The handle of a toggle clamp pushes its locking cam through this part with 4.4 kN, and a finger-turned screw in it sets its angle to the cam. Datum is the cam's 4 mm pin, 10 mm long, held here while the 3 mm thick cam turns on it; the handle's 5.2 mm rivet lies 17.5 mm ahead, between cheeks 18.14 mm apart, with 0.7 mm kept free at the right cheek for a wave washer. An M4 × 0.5 screw runs parallel to that line, 8.2 mm above it, with its tip 3.8 mm behind the pin, a 6 mm spring under its 7.6 mm knob from 4.5 to 8.8 mm ahead, and room to unscrew fully; the cam's corner, 3.5 mm ahead of and above the pin and rounded 0.9 mm, must be stopped after 15.5° of turn either way, in 100,000 indoor clamps a year.

A fork, a threaded lug and a wide cross hub in one small piece suit investment casting. The material is 42CrMo4, hardened, with only the pin seat ground.

The shank is 4.6 × 5 mm, and at 4.4 kN it sees 4,400 / 23 = about 190 MPa.

The fork is 10 mm wide, the pin's length, and its 3.99 mm holes grip the pin. Its 3.4 mm slot leaves the cam 0.2 mm each side. The slot's end and roof both lie 4.1 mm from the pin, where the cam's corner meets them after 15.5° in either direction.

The lug is 4 mm thick, which gives the M4 screw a full diameter of thread, and its front face seats the spring.

The hub is 17.44 mm long and fills the space between the cheeks except for the washer's gap, so the thrust enters the rivet close to its supports. Its middle is reduced to 7.6 mm, and the knob passes over it with 0.6 mm to spare.

CAD program (OpenSCAD, mm):

```openscad
// Link.

$fn = 96;

SHEET = 2.66;
PIVOT_HOLE = 5.4;
WASHER_GAP = 0.7;
PIN_HOLE = 3.99;
FORK_W = 10;
FORK_GAP = 3.4;
FORK_R = 3.6;
LINK_L = 17.5;
LINK_EYE_D = 7.6;
LINK_HUB_D = 9;
LINK_SLOT = 4.1;
LUG_X = 0.5;
LUG_T = 4;
LUG_W = 8;
SCREW_D = 4;
SCREW_Z = 8.2;
HANDLE_Y = 10.4;

HANDLE_IN = HANDLE_Y - SHEET / 2;

eps = 0.01;


// A disc about Y with rounded rims.
module fork_end(rim = 0.5) {
    rotate([-90, 0, 0])
        rotate_extrude()
            intersection() {
                offset(r = rim)
                    square([2 * (FORK_R - rim), FORK_W - 2 * rim], center = true);
                translate([0, -FORK_W / 2])
                    square([FORK_R, FORK_W]);
            }
}

module fork() {
    hull()
        for (x = [0, 3.6])
            translate([x, 0, 0])
                fork_end();
}

module arm(corner = 0.6) {
    rotate([90, 0, 90])
        linear_extrude(LINK_L)
            offset(r = corner)
                square([4.6 - 2 * corner, 5 - 2 * corner], center = true);
}

// Half section of the hub: radius along x, steps rounded, ends sharp.
module hub_profile(corner = 0.3) {
    intersection() {
        offset(r = -corner) offset(delta = corner)
            offset(r = corner) offset(delta = -corner)
                difference() {
                    translate([-2, -HANDLE_IN - 2])
                        square([LINK_HUB_D / 2 + 2, 2 * HANDLE_IN + 4]);
                    translate([LINK_EYE_D / 2, -FORK_W / 2])
                        square([LINK_HUB_D, FORK_W]);
                }
        translate([0, WASHER_GAP - HANDLE_IN])
            square([LINK_HUB_D, 2 * HANDLE_IN - WASHER_GAP]);
    }
}

module hub() {
    translate([LINK_L, 0, 0])
        rotate([-90, 0, 0])
            rotate_extrude()
                hub_profile();
}

module lug(corner = 3.8) {
    translate([LUG_X, 0, 0])
        rotate([90, 0, 90])
            linear_extrude(LUG_T)
                hull() {
                    translate([-LUG_W / 2, 0])
                        square([LUG_W, 1]);
                    for (side = [-1, 1])
                        translate([side * (LUG_W / 2 - corner), SCREW_Z + LUG_W / 2 - corner])
                            circle(corner);
                }
}

// About the cam's front pin, along X to the handle's rivet. The hub leaves room for the wave washer on the right.
module link_casting() {
    difference() {
        union() {
            fork();
            arm();
            hub();
            lug();
        }
        cube([2 * LINK_SLOT, FORK_GAP, 2 * LINK_SLOT], center = true);
    }
}


difference() {
    link_casting();
    rotate([90, 0, 0])
        cylinder(h = FORK_W + 2 * eps, d = PIN_HOLE, center = true);
    translate([LINK_L, 0, 0])
        rotate([90, 0, 0])
            cylinder(h = 2 * HANDLE_Y, d = PIVOT_HOLE, center = true);
    translate([LUG_X - eps, 0, SCREW_Z])
        rotate([0, 90, 0])
            cylinder(h = LUG_T + 2 * eps, d = SCREW_D);
}
```
